A stepper motor in a robot's shoulder hangs from this plate, and is shifted to tighten its belt. Datum: the motor's shaft; x to the rear, z up.

1. Motor: 42.3 mm square, 279 g, with a 22 mm pilot 2 mm high and M3 threads on a 31 mm square.
2. Its pulley's hub, 13 mm in diameter, turns 2.2 mm in front of the motor's face.
3. The plate lies on three round spacers, 6 mm in diameter, with M3 screws at (3.2, -27.4), (-13.8, 26.8) and (11.2, 26.8).
4. It must shift 1 mm each way, along a line that rises 24° to the rear.
5. A spring balance with a thin hook pulls it with 50 N before the screws are locked.
6. Left and right shoulders are mirror images, and one part should serve both: 400 a year.
7. The motor gets hot.

The pulley sets no limit on the thickness, as its 13 mm hub has room inside the hole for the pilot. The plate is 2 mm thick, which is the pilot's height. Plastic would creep under a hot motor, even in a thicker plate, and let the belt go slack. Stainless sheet doesn't, and it needs no coating. Laser cutting makes all the holes in one go without a tool, and tumbling takes off the burrs.

A 22.3 mm hole centres the motor on its pilot, with four 3.4 mm holes round it. The three screws on the spacers pass through slots 3.2 mm wide, which allow 1 mm each way along the 24° line. The plate therefore can't shift in any other direction.

The outline covers the motor's face, runs up to two of the slots, and reaches down to the third with a narrow tab. A 3.5 mm hole near the top takes the hook. With nothing bent or countersunk, the plate is turned over for the other shoulder.

CAD program (build123d, mm):

```python
"""Motor plate.

Drawn with x to the rear, y up (the brief's z) and z through the thickness. The origin is on the base's axis at floor level; the motor's shaft is at (40.8, 118.4).
"""

import math
from collections import namedtuple
from build123d import *

SHOULDER = (-22, 145.5)  # forward of the base axis, above the floor
CLEAR = 3.4
Profile = namedtuple("Profile", "pitch land back groove")  # land and back count from the pitch line
GT2 = Profile(2, 0.254, 0.376, 0.76)
MOTOR_TEETH = 12
JACK_BIG = 60
JACK_SMALL = 30
JOINT_TEETH = 90
BELT_1 = 150
BELT_2 = 230
MOTOR_HOLES = 31
MOTOR_PILOT = 22
MOTOR_PLATE = 2
SLIDE = 1
SHOULDER_JACK_WAY, SHOULDER_MOTOR_WAY = -54, 24  # directions joint to jackshaft, jackshaft to motor
MOTOR_SPACERS = [(44, 91), (27, 145.2), (52, 145.2)]


def polar(r, angle, origin=(0, 0)):
    return origin[0] + r * math.cos(math.radians(angle)), origin[1] + r * math.sin(math.radians(angle))


def circle_of(diameter, count, first=0, origin=(0, 0)):
    return [polar(diameter / 2, first + 360 * k / count, origin) for k in range(count)]


def plus(a, b):
    return a[0] + b[0], a[1] + b[1]


def pitch_radius(teeth, profile=GT2):
    return teeth * profile.pitch / (2 * math.pi)


def wrapped(wheels):
    """A band anticlockwise round wheels (x, y, r; r < 0 where it curves inward). For each: centre, r, the normal where it arrives, the turn, the run that follows."""
    normals, runs = [], []
    for (x, y, r), (u, v, s) in zip(wheels, wheels[1:] + wheels[:1]):
        apart = math.hypot(u - x, v - y)
        normals.append(math.atan2(v - y, u - x) - math.acos((r - s) / apart))
        runs.append(math.sqrt(apart**2 - (r - s) ** 2))
    turns = [(normals[k] - normals[k - 1]) % math.tau - math.tau * (wheel[2] < 0) for k, wheel in enumerate(wheels)]
    return [(Vector(x, y), r, normals[k - 1], turns[k], runs[k]) for k, (x, y, r) in enumerate(wheels)]


def fitted(length, wheels, low, high):
    """The size between low and high at which a belt of that length fits wheels(size)."""
    for _ in range(40):
        size = (low + high) / 2
        low, high = (size, high) if sum(r * turn + run for _, r, _, turn, run in wrapped(wheels(size))) < length else (low, size)
    return size


def stage(big, small):
    return lambda centres: [(0, 0, pitch_radius(big)), (centres, 0, pitch_radius(small))]


CENTRES_1 = fitted(BELT_1, stage(JACK_BIG, MOTOR_TEETH), 25, 50)
CENTRES_2 = fitted(BELT_2, stage(JOINT_TEETH, JACK_SMALL), 40, 70)
SHOULDER_JACK = polar(CENTRES_2, SHOULDER_JACK_WAY, SHOULDER)
SHOULDER_MOTOR = polar(CENTRES_1, SHOULDER_MOTOR_WAY, SHOULDER_JACK)
MOTOR_SCREWS = circle_of(MOTOR_HOLES * math.sqrt(2), 4, 45)


def outline(corners):
    """A face from corners (x, y) or (x, y, radius)."""
    if sum(a[0] * b[1] - a[1] * b[0] for a, b in zip(corners, corners[1:] + corners[:1])) < 0:
        corners = corners[::-1]
    points, bends = [Vector(c[0], c[1]) for c in corners], []
    for k, (p, corner) in enumerate(zip(points, corners)):
        r = corner[2] if len(corner) > 2 else 0
        a, b = (points[k - 1] - p).normalized(), (points[(k + 1) % len(points)] - p).normalized()
        half = math.acos(a.dot(b)) / 2
        bends.append((p + a * (r / math.tan(half)), p + (a + b).normalized() * (r / math.sin(half) - r), p + b * (r / math.tan(half))) if r else (p,))
    edges = []
    for bend, following in zip(bends, bends[1:] + bends[:1]):
        edges += [Edge.make_three_point_arc(*bend)] if len(bend) == 3 else []
        edges.append(Edge.make_line(bend[-1], following[0]))
    return Face(Wire(edges))


def way_of(angle):
    return Vector(math.cos(angle), math.sin(angle))


def band(wheels, out=0):
    """The face inside a band round wheels, or inside a line that runs out further out."""
    arcs = [[centre + way_of(normal + turn * f) * (r + out) for f in (0, 0.5, 1)] for centre, r, normal, turn, _ in wrapped(wheels)]
    return Face(Wire([e for arc, following in zip(arcs, arcs[1:] + arcs[:1]) for e in (Edge.make_three_point_arc(*arc), Edge.make_line(arc[2], following[0]))]))


def slot(a, b, wide):
    return band([(*a, wide / 2), (*b, wide / 2)])


def slab(plane, faces, start, end, mode=Mode.ADD):
    """Extrudes faces on a plane from one level to another."""
    extrude([plane.offset(start) * f for f in (faces if isinstance(faces, list) else [faces])], amount=end - start, dir=plane.z_dir, mode=mode)


XY = Plane.XY


def plate_face(corners, bores, slots=(), way=0):
    """A plate with bores (spots, diameter), and slots for the screws that it slides under."""
    with BuildSketch() as plate:
        add(outline(corners))
        for spots, d in bores:
            with Locations(spots):
                Circle(d / 2, mode=Mode.SUBTRACT)
        for spot in slots:
            add(slot(polar(-SLIDE, way, spot), polar(SLIDE, way, spot), 3.2), mode=Mode.SUBTRACT)
    return plate.face()


HOOK = 3.5
MOTOR_HOOK = (40, 144.5)


def motor_plate_face():
    """It slides on its spacers to tighten the motor belt."""
    corners = [(19.7, 97.3, 3), (38, 97.3, 2), (38, 86.5, 3), (50, 86.5, 3), (50, 97.3, 2), (62, 97.3, 4), (62, 149.5, 6), (19.7, 149.5, 3)]
    return plate_face(corners, [([SHOULDER_MOTOR], MOTOR_PILOT + 0.3), ([plus(s, SHOULDER_MOTOR) for s in MOTOR_SCREWS], CLEAR), ([MOTOR_HOOK], HOOK)], MOTOR_SPACERS, SHOULDER_MOTOR_WAY)


with BuildPart() as plate:
    slab(XY, motor_plate_face(), 0, MOTOR_PLATE)

result = plate.part
```
